Please design the beam that stands across the inside of a moulded hull and takes the front lifting eye. Datum: centreline, and the hull floor's upper face.

- Hull walls are at 269 mm each side, give or take 2 mm; shims of 1 to 5 mm fill the gaps. The floor meets them in a 14 mm radius. An M6 screw comes in through each wall at height 28, reaching to 235 mm from the centreline.
- Two M6 screws come up through the floor at ±52, to height 36. They lead to stays that carry the hoist.
- The eye plate lies on the front face, on two M8 bolts at ±34, height 17. It pulls up with 2,250 N.
- A thruster's strut, 20 mm wide, crosses on the centreline with its underside at height 24. From height 54 it is 46 mm wide, and two 8.5 mm screw heads hang under that part at ±16, down to height 49.
- Two floats rest at height 49, each on an M6 screw from above at ±187.

It lives in sea water, and weight there costs foam. Quantity: 40 a year.

Polypropylene floats, so the beam needs no foam of its own. I rout it from 25 mm sheet and drill it in a jig. It is 532 mm long, which leaves 3 mm for a shim at each end, and 49 mm high, where the floats rest. The 16 mm lower corners clear the hull's radius.

The strut needs a notch, 28 mm wide at its floor and 48 mm at the top. It passes 3 mm under the strut and leaves only 21 mm of beam. If the hoist load ran out to the ends, that section would see over 120 MPa and break. It doesn't have to: the eye's bolts at ±34 sit 18 mm from the stays' screws at ±52, and the steel plate bridges the notch.

The M8 holes are 14 mm, for steel sleeves that take the preload. The M6 screws from the sides and below pull on steel cross dowels, since threads in this plastic would creep. Only the floats' screws are tapped straight in.

The part in CadQuery (millimetres):

```python
"""Front beam. x runs from the centreline, y up and z ahead; the hull floor's upper face is at y = 586.
AFT and AHEAD are named for another frame: here they point up and down."""

import cadquery as cq

SIDES = (1, -1)
AFT = (0, 1, 0)
AHEAD = (0, -1, 0)
PITCH = {3: 0.5, 4: 0.7, 5: 0.8, 6: 1, 8: 1.25, 12: 1.75}  # ISO 261 coarse
LIMITER_HOLE = {6: 10.2, 8: 14}  # a stainless sleeve through plastic takes the bolt's preload: 6 N m on M6, 15 N m on M8
WIDTH = 600
FRAME_T = 25
INSIDE = WIDTH / 2 - FRAME_T
SIDE_SCREW_Z = 614
DOWEL_D = 10
DOWEL_IN = 30
HEAD_SCREW_X = 52
HULL_BELLY = 580
HULL_WALL = 6
BEAM_T = 25
BEAM_TOP = 635
STRUT_NOTCH = (14, 607, 24)  # half width at its floor, the floor, and half width at its top
BEAM_SHIM = (25, 24, 3)  # picked from 1 to 5 thick, to suit the moulded hull
MAIN_FLOAT_AT = (187, -11)


def drilled(at, along, d, depth):
    """A blind hole with the drill's point under it, as a solid to cut."""
    r = d / 2
    return (
        cq.Workplane(cq.Plane(origin=at, xDir=along, normal=(0, 0, 1)))
        .polyline([(0, 0), (0, r), (depth, r), (depth + 0.6 * r, 0)])
        .close()
        .revolve(360, (0, 0), (1, 0))
    )


def tapped(at, along, d, depth):
    """A blind thread has three pitches of core hole and the drill's point under it."""
    thread = cq.Workplane(cq.Plane(origin=at, normal=along)).circle(d / 2).extrude(depth)
    return thread.union(drilled(at, along, d - PITCH[d], depth + 3 * PITCH[d]))


EYE_BOLTS = [(s * 34, 603) for s in SIDES]
BEAM_FLOOR = HULL_BELLY + HULL_WALL
HULL_INSIDE = INSIDE - HULL_WALL
BEAM_END = HULL_INSIDE - BEAM_SHIM[2]
BEAM_DOWELS = [(s * (HULL_INSIDE - DOWEL_IN), SIDE_SCREW_Z) for s in SIDES] + [(s * HEAD_SCREW_X, BEAM_FLOOR + DOWEL_IN) for s in SIDES]

half = [(BEAM_END, BEAM_FLOOR), (BEAM_END, BEAM_TOP), (STRUT_NOTCH[2], BEAM_TOP), STRUT_NOTCH[:2]]

outline = (
    cq.Sketch()
    .polygon(half + [(-x, y) for x, y in half[::-1]] + half[:1])
    .vertices(">>Y[1]").fillet(6).reset()
    .vertices(">Y").fillet(2).reset()
    .vertices("<Y").fillet(16).reset()
)

member = (
    cq.Workplane("XY").workplane(offset=-BEAM_T / 2)
    .placeSketch(outline).extrude(BEAM_T)
    .faces(">Z").workplane(origin=(0, 0, 0))
    .pushPoints(BEAM_DOWELS).hole(DOWEL_D + 0.2)
    .faces(">Z").workplane(origin=(0, 0, 0))
    .pushPoints(EYE_BOLTS).hole(LIMITER_HOLE[8])
)

for s in SIDES:
    member = (
        member
        .cut(drilled((s * BEAM_END, SIDE_SCREW_Z, 0), (-s, 0, 0), 7, DOWEL_IN + 12))
        .cut(drilled((s * HEAD_SCREW_X, BEAM_FLOOR, 0), AFT, 7, DOWEL_IN + 12))
        .cut(tapped((s * MAIN_FLOAT_AT[0], BEAM_TOP, 0), AHEAD, 6, 22))
    )

result = member
```
